- Bottom plate of a press head; it holds the pad that pushes on sample cups. Datum: the head's rear face, in the middle; distances run forward.
- Above it stands the ram plate, 70 wide, from 0 to 12: M4 threads at 6, ±28 sideways; two 4 mm dowels at 6, ±19.
- An upright rib, 10 thick, also stands on it, from 12 to 133: M4 threads at 47 and 112.
- The pad hangs below at 83: shoulder 22 across, M5 stud 7.5 long. Staff change it from below.
- Load: 480 N upward on the pad.
- Dry room; 10 a year.

The load helps here: pressing pushes the plate up against the rib, which stands right over the pad. The plate doesn't have to be a beam, and the press force doesn't hang on its four M4 screws.

So 8 mm is enough. It takes the 7.5 mm stud in a thread right through, without the stud touching the rib, and leaves 3.5 mm under the screw heads, which are sunk from below so that only the pad stands out.

I mill it from 6061-T6, 70 mm wide like the ram plate and 136 long, 3 mm past the end of the rib. The front corners are rounded to 3 mm. Two reamed holes slide over the ram plate's dowels and fix the pad's place over the anvil, so the head can be taken apart and put back without being set again.

The model, in CadQuery:

```python
"""Platen."""

import cadquery as cq

CLEAR = {2.5: 2.9, 3: 3.4, 4: 4.5, 5: 5.5}
SINK_D = {3: 6.2, 4: 7.8, 5: 9.5}
SINK = {3: 3.5, 4: 4.5, 5: 5.5}
SLIDING = 4.02
TABLE_TOP = 50
P_BACK = 251
PLATEN_DOWEL = 19
RAM_W = 70
RAM_T = 12
PLATEN_T = 8
PLATEN_L = 136
PLATEN_SCREW = 28
RIB_FOOT_SCREWS = (35, 100)
PAD_STUD = 5
ANVIL_Y = 118
PAD_REACH = P_BACK - TABLE_TOP - ANVIL_Y


def pair(x, y=0):
    return [(-x, y), (x, y)]


PLATEN_SCREWS = pair(PLATEN_SCREW, -RAM_T / 2) + [(0, -RAM_T - y) for y in RIB_FOOT_SCREWS]
PLATEN_DOWELS = pair(PLATEN_DOWEL, -RAM_T / 2)

bottom = cq.Workplane("XY")
top = cq.Workplane("XY", origin=(0, 0, PLATEN_T))


def counterbore(body, points, m):
    return (
        body.copyWorkplane(bottom)
        .pushPoints(points)
        .circle(CLEAR[m] / 2)
        .cutBlind(PLATEN_T)
        .copyWorkplane(bottom)
        .pushPoints(points)
        .circle(SINK_D[m] / 2)
        .cutBlind(SINK[m])
    )


def ream_through(body, points, d):
    """A dowel's hole with its lead-in."""
    return body.copyWorkplane(top).pushPoints(points).cskHole(d, d + 0.6, 90)


piece = (
    cq.Workplane("XY")
    .center(0, -PLATEN_L / 2)
    .box(RAM_W, PLATEN_L, PLATEN_T, centered=(True, True, False))
    .edges("|Z and <Y")
    .fillet(3)
)
piece = counterbore(piece, PLATEN_SCREWS, 4)
piece = piece.copyWorkplane(top).pushPoints([(0, -PAD_REACH)]).hole(PAD_STUD)
piece = ream_through(piece, PLATEN_DOWELS, SLIDING)

result = piece
```
